A generator with heat-sensitive magnets sits just above the hot muffler of a small two-stroke engine in a spraying drone, and something must keep the muffler's radiant heat off it. The muffler offers two posts, 9 mm across with M4 threads, 88 mm to each side of the middle; their ends stand 6 mm above its flat top. Measured from the line between the posts, the top is 200 mm wide, begins 24 mm ahead and runs on aft. The generator's round casing, 168 mm across with its axis fore and aft, covers 42 mm ahead to 22 mm aft, and its lowest point is 5 mm above the posts' ends. Exhaust flanges start 49 mm aft. The engine shakes, and 300 shields are needed a year.

There are only 5 mm between the posts and the generator's casing, too little for lagging, so the shield has to work by reflection. Bare aluminium reflects most radiant heat. For that reason the sheet is left bright: anodising would make it absorb far more.

It is a flat 5052 plate, 200 × 70 mm and 1.5 mm thick, cut by laser with R8 corners. Lying on the posts, it keeps a 6 mm air gap over the muffler and 3.5 mm under the casing. It reaches 30 mm ahead of the posts, past the muffler's front edge, and 40 mm aft, which stays 9 mm clear of the exhaust flanges.

Two 4.5 mm holes take the M4 screws. The posts are its only contact with the muffler, but they are short and still conduct heat. Two stainless posts, 9 mm across and 6 mm high, can pass up to 0.34 W/K. With the muffler at 300 °C and the shield at 100 °C that is at most 68 W, against some 8 W that the bright sheet absorbs by radiation. The sheet can't shed that much at 100 °C, so it runs hotter, somewhere between there and the muffler's 300 °C. Even at 300 °C its bright upper face would radiate only some 9 W, a tenth of what a black one would, and the air in the gap would carry about as much again to the casing.

The part in build123d (millimetres):

```python
"""Heat shield. Bright sheet between the muffler and the generator's magnets.
It lies on the posts' ends at z = 0. The line between the posts is at y = -80, and -y points ahead."""

import math
from collections import namedtuple
from build123d import *

RIVET_NUT_HEAD = 6.9
SHIELD_T = 1.5
SHIELD_YS = (-110, -40)
SHIELD_SCREW = (88, -80)
PITCH = {3: 0.5, 4: 0.7, 5: 0.8, 6: 1, 8: 1.25}
CLEARANCE = {3: 3.4, 4: 4.5, 5: 5.5, 6: 6.6, 8: 8.2}
SIDES = (1, -1)
UP = (0, 0, 1)
DOWN = (0, 0, -1)
AFT = (0, 1, 0)
AHEAD = (0, -1, 0)


def tan(degrees):
    return math.tan(math.radians(degrees))


def facing(at, way):
    """A place whose z axis points that way."""
    return Plane(Vector(at), z_dir=Vector(way)).location


def both_sides(half):
    """A closed outline from its half at +x."""
    return half + [(-x, y) for x, y in reversed(half) if x]


Bore = namedtuple("Bore", "at along d depth kind", defaults=["through"])  # kinds: through, drilled (never laser-cut), sunk (for a rivet nut), ream, flat, tap (blind), tap through


def clear(at, along, thread, depth):
    return Bore(at, along, CLEARANCE[thread], depth)


def drill(bores):
    """Cuts the holes into the piece that is being built. A blind thread has two pitches of core hole and the drill's point under it."""
    tools = []
    for b in bores:
        steps = [(0, -1), (b.d / 2, -1), (b.d / 2, b.depth), (0, b.depth)]
        if b.kind == "tap":
            core, floor = (b.d - PITCH[b.d]) / 2, b.depth + 2 * PITCH[b.d]
            steps[-1:] = [(core, b.depth), (core, floor), (0, floor + core / tan(70))]
        if b.kind == "sunk":
            steps[1:2] = [(RIVET_NUT_HEAD / 2 + 1, -1), (b.d / 2, (RIVET_NUT_HEAD - b.d) / 2)]
        tools.append(Solid.revolve(Face(Wire.make_polygon([(r, 0, z) for r, z in steps])), 360, Axis.Z).moved(facing(b.at, b.along)))
    add(tools, mode=Mode.SUBTRACT)


def flange_frame(f, t, radius):
    """The flange's leg: origin where the bend ends on the sheet's underside, x along the leg, z through the sheet."""
    axis_z = t + radius if f.angle > 0 else -radius
    return Location((*f.at, 0), (0, 0, f.way)) * Pos(0, 0, axis_z) * Rot(0, -f.angle, 0) * Pos(0, 0, -axis_z)


def bend(flanges, t, radius):
    """Adds bends and legs to a sheet that lies on z = 0."""
    for f in flanges:
        edge = Location((*f.at, 0), (0, 0, f.way))
        section = Face(Wire.make_polygon([(0, -f.width / 2, 0), (0, f.width / 2, 0), (0, f.width / 2, t), (0, -f.width / 2, t)]))
        axis = Axis((0, 0, t + radius), AHEAD) if f.angle > 0 else Axis((0, 0, -radius), AFT)
        leg = Solid.make_box(f.leg, f.width, t, Plane((0, -f.width / 2, 0)))
        leg = leg.fillet(LEG_CORNER, leg.edges().filter_by(Axis.Z).group_by(Axis.X)[-1])
        add([Solid.revolve(section, abs(f.angle), axis).moved(edge), leg.moved(flange_frame(f, t, radius))])


LEG_CORNER = 5


def sheet_outline(points, radius, square=(), windows=()):
    """A polygon with rounded corners, but for those listed, less rounded windows (x, y, width, length)."""
    with BuildSketch() as outline:
        Polygon(*points, align=None)
        fillet([v for v in outline.vertices() if not any(math.dist((abs(v.X), v.Y), p) < 0.01 for p in square)], radius)
        for x, y, w, h in windows:
            with Locations((x, y)):
                RectangleRounded(w, h, min(min(w, h) / 2 - 0.01, 8), mode=Mode.SUBTRACT)
    return outline.sketch


def down_through(spots, t, thread):
    return [clear((x, y, t), DOWN, thread, t + 1) for x, y in spots]


def mirrored(*spots):
    return [(s * x, y) for x, y in spots for s in SIDES]


SHIELD_HOLES = down_through(mirrored(SHIELD_SCREW), SHIELD_T, 4)


def shield_outline():
    return sheet_outline(both_sides([(SHIELD_SCREW[0] + 12, y) for y in SHIELD_YS]), 8)


outline = shield_outline()
t = SHIELD_T
bores = SHIELD_HOLES
flanges = ()
radius = 0

with BuildPart() as piece:
    extrude(outline, amount=t, dir=UP)
    if flanges:
        bend(flanges, t, radius)
    if bores:
        drill(bores)

result = piece.part
```
